The sheet builds up the 15 mm long core of a two-phase stepper, 28 mm square.
- Rotor: 16.06 mm across, 50 teeth. Air gap 0.07 mm. A full step is 1.8°.
- Two phases of four coils, each coil 65 turns of 0.16 mm wire, wound in place through the slots' mouths. A coil needs 1.6 x 1.6 mm of section, plus 1 mm for insulation towards the iron.
- End caps, also 28 mm square, centre themselves in the core's bore with 16.18 mm spigots.
- Four M2.5 screws on a 23 mm square pass through and clamp the core.
- The core is the motor's outer surface and stands in indoor air.
- Cores needed: 1,500 a year.

Eight coils need eight poles, at 45°. That is 6.25 tooth pitches of 7.2°, so each pole stands a quarter pitch from the next, and switching the phases moves the rotor 1.8°.

The sheet is 0.5 mm electrical steel, thirty to a core. At 45,000 a year a progressive die is justified. The 16.2 mm bore is honed in the finished stack, because both the air gap and the caps' spigots depend on it. The die punches it at 16.1 mm, as the program draws it, which leaves 0.05 mm a side to hone. Punched at 16.2 mm it would have no stock: the same honing would open the air gap from 0.07 to 0.12 mm and loosen the spigots.

Poles are 2.6 mm wide. From shoe to yoke there are 3.6 mm: 1.6 mm for the coil and 1 mm of insulation at each end. Slot mouths of 0.8 mm let the 0.16 mm wire through.

Each shoe has six teeth. Where it leaves the pole it is only 0.9 mm thick once honed, or 0.5 mm behind a tooth gap. A 0.6 mm haunch at 45° on each side of the pole carries the outer teeth's flux past that thin place. The corner holes are 2.7 mm, and the outside is blackened.

CAD program (CadQuery, mm):

```python
"""Stator lamination."""

import math

import cadquery as cq

M2_5 = (2.5, 0.45, 2.7, 4.5, 2.5, 2)
MOTOR_W = 28
MOTOR_R = 2
MOTOR_HOLES = 23
SHEET_T = 0.5
STATOR_BORE, POLES, POLE_W, POLE_TEETH = 16.2, 8, 2.6, 6  # the bore as honed in the stack
HONE_STOCK = 0.05  # a side, left in the bore by the die
SHOE, YOKE, SLOT_MOUTH = 8.9, 12.5, 0.8  # axis to the back of a pole shoe and to the yoke
HAUNCH = 0.6  # at 45 degrees between pole and shoe, carries the outer teeth's flux
TOOTH_GAP, TOOTH_FLOOR, TOOTH_H = 0.62, 0.5, 0.4  # width of a gap at its mouth and its floor; a tooth is 0.4 of the pitch
ROTOR_TEETH = 50
TOOTH_ANGLE = 360 / ROTOR_TEETH


def pattern(x, y):
    return [(i * x, j * y) for i, j in ((1, 1), (-1, 1), (-1, -1), (1, -1))]


MOTOR_CORNERS = pattern(MOTOR_HOLES / 2, MOTOR_HOLES / 2)
POLE_ANGLES = [k * 360 / POLES for k in range(POLES)]


def tooth_gap(way, reach=TOOTH_H):
    """The corners of a gap between two teeth, about its mouth; it is sunk along x by way, and opens that far beyond the mouth."""
    mouth = TOOTH_GAP / 2 + reach * (TOOTH_GAP - TOOTH_FLOOR) / 2 / TOOTH_H
    return [(way * x, way * y) for x, y in ((-reach, -mouth), (TOOTH_H, -TOOTH_FLOOR / 2), (TOOTH_H, TOOTH_FLOOR / 2), (-reach, mouth))]


def octagon(apothem):
    """A plate with a flat square to each pole."""
    return (
        cq.Workplane("XY")
        .polygon(POLES, 2 * apothem / math.cos(math.pi / POLES))
        .extrude(SHEET_T)
        .rotate((0, 0, 0), (0, 0, 1), 180 / POLES)
    )


poles = (
    cq.Workplane("XY")
    .polarArray((SHOE + YOKE) / 2, 0, 360, POLES)
    .rect(YOKE - SHOE + 1, POLE_W)
    .extrude(SHEET_T)
)
haunches = (
    cq.Workplane("XY")
    .polarArray(SHOE, 0, 360, POLES)
    .polygon(4, POLE_W + 2 * HAUNCH)
    .extrude(SHEET_T)
)
bore = cq.Workplane("XY").circle(STATOR_BORE / 2 - HONE_STOCK).extrude(SHEET_T)  # as punched
slots = (
    cq.Workplane("XY")
    .polarArray(SHOE, 180 / POLES, 360, POLES)
    .rect(3, SLOT_MOUTH)
    .extrude(SHEET_T)
)
holes = cq.Workplane("XY").pushPoints(MOTOR_CORNERS).circle(M2_5[2] / 2).extrude(SHEET_T)

sheet = (
    cq.Workplane("XY")
    .rect(MOTOR_W, MOTOR_W)
    .extrude(SHEET_T)
    .edges("|Z")
    .fillet(MOTOR_R)
    .cut(octagon(YOKE))
    .union(octagon(SHOE))
    .union(poles)
    .union(haunches)
    .cut(bore)
    .cut(slots)
    .cut(holes)
)

gap = cq.Workplane("XY").polyline(tooth_gap(1)).close().extrude(SHEET_T).val()
span = (POLE_TEETH - 2) * TOOTH_ANGLE
for angle in POLE_ANGLES:
    gaps = (
        cq.Workplane("XY")
        .polarArray(STATOR_BORE / 2, angle - span / 2, span, POLE_TEETH - 1)
        .eachpoint(lambda loc: gap.moved(loc))
    )
    sheet = sheet.cut(gaps)

result = sheet
```
